- Holds the locking pin that drops a canister from a drone.
- Datum: the pin's level axis, where the canister's strap hangs on it.
- The strap ends in a steel tongue, 3 mm thick along the pin and 16 mm wide. It comes from below; its shoulders are 7 mm under the centre of its hole.
- Pin: 6 × 70 mm, drawn 11.1 mm lengthwise to let go. From 10.5 mm along, it carries a 17 mm spool, 13 mm long, then a spring fitted at 31 mm.
- Above: a deck, 22.5 mm up, with M4 screws at 0 and 52 mm along, 13 mm behind the pin.
- A servo's case comes down to 18 mm above the pin, its back 4.4 mm behind it.
- 350 N straight down on the tongue. Soot and spray.
- 200 a year.

The tongue must find the pin blind, so it enters a closed slot of 5 × 17 mm. The lug round the slot is 14 mm high: when the tongue's shoulders touch its underside, the hole is in line with the pin. Metal close on both sides of the slot supports the pin, so it hardly bends.

A second lug, 44 mm further along, guides the pin's tail and backs the spring. Both are drilled 6.1 mm in line.

One wall, 8 mm thick, joins the lugs and rises to the deck. It stands 9 mm behind the pin, clear of spool and servo. The load hangs 13 mm in front of the screws, which bends the wall by 4.6 N m, about 24 MPa over the lug's 18 mm. It also pries on the near screw: 350 × 17 ÷ 4 = 1.5 kN, within an M4's reach with 7 mm of thread engaged.

I mill it from 6061-T6, mostly from the lugs' side.

The part in OpenSCAD (millimetres):

```openscad
// Release body. The pin runs along x; the clevis is at the origin.

$fn = 96;

PITCH = [[3, 0.5], [4, 0.7], [5, 0.8], [6, 1.0]];
LEAD_IN = 0.5;
RACK_Z = 459;
RACK_D = 20;
DECK_Z = RACK_Z + RACK_D / 2;
RELEASE_Z = 446.5;
RELEASE_PIN = 6;
RELEASE_BACK = -9;
RELEASE_WALL = 8;
RELEASE_LUG = 7;
RELEASE_LUGS = [[-7.5, 10.5], [54.5, 59.5]];
RELEASE_SCREWS = [0, 52];
CLEVIS = [5, 17];
CLEVIS_R = 2;
RELEASE_FRONT = 12;
eps = 0.01;

// A hole down from the origin, with a lead-in.
module bore(d, deep, chamfer = 0) {
    translate([0, 0, -deep])
        cylinder(d = d, h = deep + eps);
    if (chamfer > 0)
        translate([0, 0, -chamfer])
            cylinder(r1 = d / 2, r2 = d / 2 + chamfer + eps, h = chamfer + eps);
}

module tapped(d, deep, drilled) {
    bore(d, deep);
    bore(d - lookup(d, PITCH), drilled);
}

module clevis_slot() {
    offset(r = CLEVIS_R)
        square([CLEVIS[0] - 2 * CLEVIS_R, CLEVIS[1] - 2 * CLEVIS_R], center = true);
}

x0 = RELEASE_LUGS[0][0];
x1 = RELEASE_LUGS[1][1];
top = DECK_Z - RELEASE_Z;

difference() {
    union() {
        translate([x0, RELEASE_BACK - RELEASE_WALL, -RELEASE_LUG])
            cube([x1 - x0, RELEASE_WALL, top + RELEASE_LUG]);
        for (lug = RELEASE_LUGS)
            translate([lug[0], RELEASE_BACK - RELEASE_WALL / 2, -RELEASE_LUG])
                cube([lug[1] - lug[0],
                      RELEASE_FRONT - RELEASE_BACK + RELEASE_WALL / 2,
                      2 * RELEASE_LUG]);
    }
    linear_extrude(height = 2 * (RELEASE_LUG + eps), center = true)
        clevis_slot();
    translate([x1, 0, 0])
        rotate([0, 90, 0])
            bore(RELEASE_PIN + 0.1, x1 - x0 + eps, LEAD_IN);
    for (x = RELEASE_SCREWS)
        translate([x, RELEASE_BACK - RELEASE_WALL / 2, top])
            tapped(4, 9.5, 12);
}
```
